- Job: the upper plate of a low steel floor stand; an industrial robot's base is bolted onto it.
- Above: a flat base, 420 mm square with corners rounded to 68 mm, with 13.5 mm holes at (±175, ±134) and (±134, ±175) from the centre. Its M12 bolts reach 12 mm below its underside.
- Below: four legs of S235 square hollow section, 80 × 80 × 4 mm, centred at (±150, ±150). A foot plate closes their lower ends.
- Access: a grease inlet 59 mm from the centre, screw heads out to 67 mm, and the two M5 cap screws of a cable clamp, at (±40, 100), must be reached from underneath.
- Load: tilting moment about 1.4 kN m, and 1.2 kN m about the vertical, both reversing.
- Indoors, with paint mist and coolant drips; people handle the edges.
- 300 a year.

The plate has to take threads, weld to the legs and leave the middle open. S235 welds to the legs without trouble, and a laser cuts the outline and the opening in one go.

At 12 mm thick, it gives each M12 bolt a thread as long as its diameter, so no nuts have to be held from below. All eight holes are tapped, after welding, so that heat cannot shift them.

The outline matches the base's 420 mm sides. Its corners, rounded to only 3 mm, stand 27 mm out beyond the base's and leave room for the welds round the legs. The 240 mm opening clears the 67 mm radius of the screw heads by 53 mm, room for a hand and a grease gun. The cable clamp sets its size: the clamp's screws sit 108 mm from the centre and their 8.5 mm heads reach 112 mm. An opening of 220 mm, level with the inner faces of the legs, would leave these heads 2 mm behind its edge, and they could not be taken out with the base in place. At 240 mm it clears them by 8 mm and stays 39 mm from the legs.

A 6.6 mm hole over each leg lets the air out as the tube is welded shut. The same four holes take the clamping screws while the edges are broken by 0.4 mm on both sides.

The model, in CadQuery:

```python
"""Stand top."""

import cadquery as cq

EDGE_BREAK = 0.4                         # on cut edges that a hand meets
CLEAR = {3: 3.4, 4: 4.5, 5: 5.5, 6: 6.6, 8: 9, 10: 11, 12: 13.5}
STAND_TOP, STAND_TOP_T, STAND_HOLE = 420, 12, 240   # the cable clamp's screws come out through the hole
LEG_AT = 150
BOLT_FAR = 175
BOLT_NEAR = 134


def corners(x, y):
    return [(i * x, j * y) for i in (-1, 1) for j in (-1, 1)]


BASE_BOLTS = corners(BOLT_FAR, BOLT_NEAR) + corners(BOLT_NEAR, BOLT_FAR)


def stand_top_blank():
    return (
        cq.Workplane("XY")
        .box(STAND_TOP, STAND_TOP, STAND_TOP_T, centered=(True, True, False))
        .edges("|Z").fillet(3)
        .faces(">Z").workplane(origin=(0, 0, STAND_TOP_T)).hole(STAND_HOLE)
    )


def leg_vents(thickness):
    """They let the air out of the legs as these are welded shut, and take the clamping screws on the mill"""
    return cq.Workplane("XY").pushPoints(corners(LEG_AT, LEG_AT)).circle(CLEAR[6] / 2).extrude(thickness)


top = (
    stand_top_blank()
    .faces("|Z").edges().chamfer(EDGE_BREAK)
    .faces(">Z").workplane(origin=(0, 0, STAND_TOP_T))
    .pushPoints(BASE_BOLTS).hole(12)
    .cut(leg_vents(STAND_TOP_T))
)

result = top
```
